Design the pin on which a tug's drive housing rocks under its swivel.
- Datum: the middle between two housing plates, each 7.94 mm thick, with inner faces 42 mm to either side and reamed 16 mm holes.
- Between them a block turns on the pin in two sintered bushes of 16 mm bore. Each bush is 16 mm long and starts 40 mm from the middle.
- A 2 mm shim ring (16 x 22) lies on one plate's outer face, under a standard 16 x 1 shaft circlip.
- Gearmotors begin 55 mm from the middle at both ends, so nothing may reach further.
- Motion: ±4°, slow. Load: up to 1.2 kN at each plate.
- The pin must come out for bush changes.
- One per vehicle, 150 a year.

The gearmotors leave only 5 mm outside each plate, and that decides both ends. At one end is a 22 mm head just 2.5 mm thick. At the other, a 15.2 mm groove takes the circlip over its shim ring, and the pin ends 1.5 mm beyond the groove, 54.8 mm from the middle. With the gearmotors and the circlip off, the pin draws out toward its head.

The shank is 15.96 mm in diameter, so it slides through the reamed plates and turns in the bushes. At 1.2 kN per plate, with 14 mm from the plate's middle to the bush's middle, bending is 17 N m. That gives 43 MPa in a solid shank, well within plain C45.

It is turned from bar between collet and centre, so that shank and groove run true to each other, and then blackened.

The model, in build123d:

```python
"""Rocking pin."""

from build123d import *

HEAVY_T = 7.94
CROSS_PLATE_Y = 42
ROCK_D = 16
ROCK_HEAD_D = 22
ROCK_GROOVE = (15.2, 1.1)  # DIN 471 16 x 1
ROCK_SHIM = 2
ROCK_HALF = CROSS_PLATE_Y + HEAVY_T + ROCK_SHIM + 0.3


def rocking_pin_profile():
    r, root, end = ROCK_D / 2 - 0.02, ROCK_GROOVE[0] / 2, ROCK_HALF + ROCK_GROOVE[1] + 1.5
    rim, head, groove = ROCK_HEAD_D / 2, -CROSS_PLATE_Y - HEAVY_T, ROCK_HALF + ROCK_GROOVE[1]
    return [(0, head - 2.5), (rim - 0.5, head - 2.5), (rim, head - 2), (rim, head), (r, head), (r, ROCK_HALF), (root, ROCK_HALF), (root, groove), (r, groove), (r, end - 0.5), (r - 0.5, end), (0, end)]


profile = rocking_pin_profile()

with BuildPart() as piece:
    with BuildSketch(Plane.XZ):
        Polygon(*profile, align=None)
    revolve(axis=Axis.Z)

result = piece.part
```
